We need the frame that joins a date stamp's handle to its printing head. Depths are from the centre of its top face.

- Handle side: a stem with a 3 mm square tail, which must not turn. A neck presses on the top over a ring of 6.2 to 10 mm diameter.
- Axle: 17.5 mm down, 3.8 mm thick, with 2.8 mm grooves, 1.5 mm wide, centred 14.5 mm either side. It goes in endwise.
- Wheels: a stack 27.4 mm long and 24.5 mm across. Fingers need the rims at least 1.5 mm proud at front and back.
- Bridge: tabs 4.2 mm wide, upper face 36 mm down, tips 31.6 mm apart.
- Type: 40.3 mm down, at least 1 mm beyond the frame.

Rubber bands pull axle and bridge together with 20 N. A hard push puts 75 N up each side. In full view, indoors. 50,000 a year.

A U of 1 mm DC01 sheet does this in one piece, and 50,000 a year pays for a progressive die. Polish, nickel and chrome follow.

The legs stand 28 mm apart, which gives the wheels 0.6 mm of end play. Each has a keyhole: 4.4 mm wide above to pass the axle, 3 mm below to take only its groove. The bands pull the axle down into it. An open notch at each tip, 4.35 mm wide, takes the bridge's tab, and the same pull seats it. The tips end 38 mm down, 2.3 mm short of the type.

The top worries me. Its moment is 75 × (14.5 − 2.6) ≈ 890 N·mm. Flat, 15 mm deep and pierced for the 3 mm tail, it would see 445 MPa. Skirts folded down 72° at front and back bring that to about 60 MPa. They stay within 10.4 mm of the middle, so the rims stand 1.8 mm proud.

The model, in CadQuery:

```python
"""Frame."""

from math import cos, radians, sin, tan
import cadquery as cq

SHEET, BEND_R = 1.0, 0.5
FRAME_W, FRAME_H, TOP_D, TIP_W = 30, 38, 15, 8.4
SKIRT_L, SKIRT_ANGLE = 4.6, 72
SHOULDER, WAIST, HIP, LEG_R = (10.4, -5.6), (8.3, -9.8), (9.3, -13.4), 0.8  # a leg's edge, (y, z)
KEYHOLE_D, KEYHOLE_RISE, SEAT_D = 4.4, 1.5, 3
PUNCH_PLAY = 0.15
AXLE_Z = -17.5
GROOVE_D = 2.8
BRIDGE_T = 1.5
BRIDGE_Z = -37.5
TAB_W = 4.2
SQUARE = 3
BEND = SHEET + BEND_R
TOP_W = FRAME_W - 2 * BEND


def make_leg():
    """A leg below its bend, with the keyhole for the axle and the notch for the bridge."""
    flare_z = -BEND - BEND_R
    flare_y = SHOULDER[0] - (flare_z - SHOULDER[1]) / tan(radians(SKIRT_ANGLE))
    return (
        cq.Workplane("YZ", origin=(FRAME_W / 2 - SHEET, 0, 0))
        .moveTo(-TOP_D / 2, -BEND)
        .lineTo(TOP_D / 2, -BEND)
        .lineTo(flare_y, flare_z)
        .lineTo(*SHOULDER)
        .threePointArc(WAIST, HIP)
        .lineTo(TIP_W / 2, -FRAME_H)
        .lineTo(-TIP_W / 2, -FRAME_H)
        .lineTo(-HIP[0], HIP[1])
        .threePointArc((-WAIST[0], WAIST[1]), (-SHOULDER[0], SHOULDER[1]))
        .lineTo(-flare_y, flare_z)
        .close()
        .extrude(SHEET)
        .edges("|X")
        .edges("not >Z")
        .fillet(LEG_R)
        .moveTo(0, AXLE_Z + KEYHOLE_RISE)
        .circle(KEYHOLE_D / 2)
        .cutThruAll()
        .moveTo(0, AXLE_Z + (SEAT_D - GROOVE_D) / 2)
        .circle(SEAT_D / 2)
        .cutThruAll()
        .moveTo(0, BRIDGE_Z)
        .rect(TAB_W + PUNCH_PLAY, 2 * BRIDGE_T)
        .cutThruAll()
    )


top = cq.Workplane("XY").rect(TOP_W, TOP_D).rect(SQUARE, SQUARE).extrude(-SHEET)

fold = (
    cq.Workplane("XZ", origin=(0, TOP_D / 2, 0))
    .moveTo(0, -SHEET / 2)
    .rect(TOP_W, SHEET)
    .revolve(SKIRT_ANGLE, (0, -BEND, 0), (-1, -BEND, 0))
)
slope = radians(SKIRT_ANGLE)
skirt_plane = cq.Plane(
    origin=(0, TOP_D / 2, -BEND), xDir=(-1, 0, 0), normal=(0, cos(slope), -sin(slope))
)
skirt = (
    cq.Workplane(skirt_plane)
    .moveTo(0, BEND_R + SHEET / 2)
    .rect(TOP_W, SHEET)
    .extrude(SKIRT_L)
    .union(fold)
)

knuckle = (
    cq.Workplane("YZ", origin=(TOP_W / 2, 0, 0))
    .moveTo(0, -SHEET / 2)
    .rect(TOP_D, SHEET)
    .revolve(90, (0, -BEND, 0), (1, -BEND, 0))
)
leg = make_leg().union(knuckle)

result = (
    top.union(skirt)
    .union(skirt.mirror("XZ"))
    .union(leg)
    .union(leg.mirror("YZ"))
)
```
